- A quadcopter's motor is screwed on from below through two arm pads, each only 4 mm thick. This part lies under them and spreads the load of the screw heads.
- Datum: the motor axis.
- Four M3 button-head screws on a 19 mm circle. They pass this part and 8 mm of pads, then should enter the motor by 3 mm.
- Pads: 16.6 mm radius, with four notches of 9 mm radius centred 20.4 mm out, midway between the screws. Nothing should show beyond them.
- A screw in the end of the motor shaft, on the axis, must stay within reach of a driver.
- Thrust is 25 N, about 6 N per screw, with vibration.
- Yearly need: 600.

At 3 mm thick, the part lets an M3 × 14 screw do the job: 3 + 8 + 3 mm. I rout it from phenolic laminate sheet, a flat profile with no second setup.

The outline repeats the pad's four lobes, drawn in to a 13.6 mm radius, so it stays hidden and saves weight between the screws. The notches grow to 11.4 mm radius. That still leaves at least 2.2 mm of laminate round every 3.2 mm screw hole.

The centre hole is also 3.2 mm. It passes a driver to the shaft screw and keeps the middle nearly whole, so the four lobes act as one plate. Nothing but the motor screws holds the part, so it goes on with the motor.

CAD program (build123d, mm):

```python
"""Motor reinforcement."""

from build123d import *

M3_CLEAR = 3.2
MOTOR_PCD = 19
PAD_R, PAD_CORNER_R = 16.6, 3
NOTCH_R, NOTCH_AT = 9, 20.4
BACKING_T, BACKING_INSET = 3, 3  # motor reinforcement


def pad_outline(inset=0):
    with BuildSketch(mode=Mode.PRIVATE) as pad:
        Circle(PAD_R - inset)
        with PolarLocations(NOTCH_AT, 4, 45):
            Circle(NOTCH_R + 0.8 * inset, mode=Mode.SUBTRACT)
        fillet([v for v in pad.vertices() if min(abs(v.X), abs(v.Y)) > 1], PAD_CORNER_R - inset / 2)
    return pad.sketch


with BuildPart() as backing:
    with BuildSketch():
        add(pad_outline(BACKING_INSET))
        Circle(M3_CLEAR / 2, mode=Mode.SUBTRACT)  # reaches the motor's shaft screw
        with PolarLocations(MOTOR_PCD / 2, 4):
            Circle(M3_CLEAR / 2, mode=Mode.SUBTRACT)
    extrude(amount=BACKING_T)

result = backing.part
```
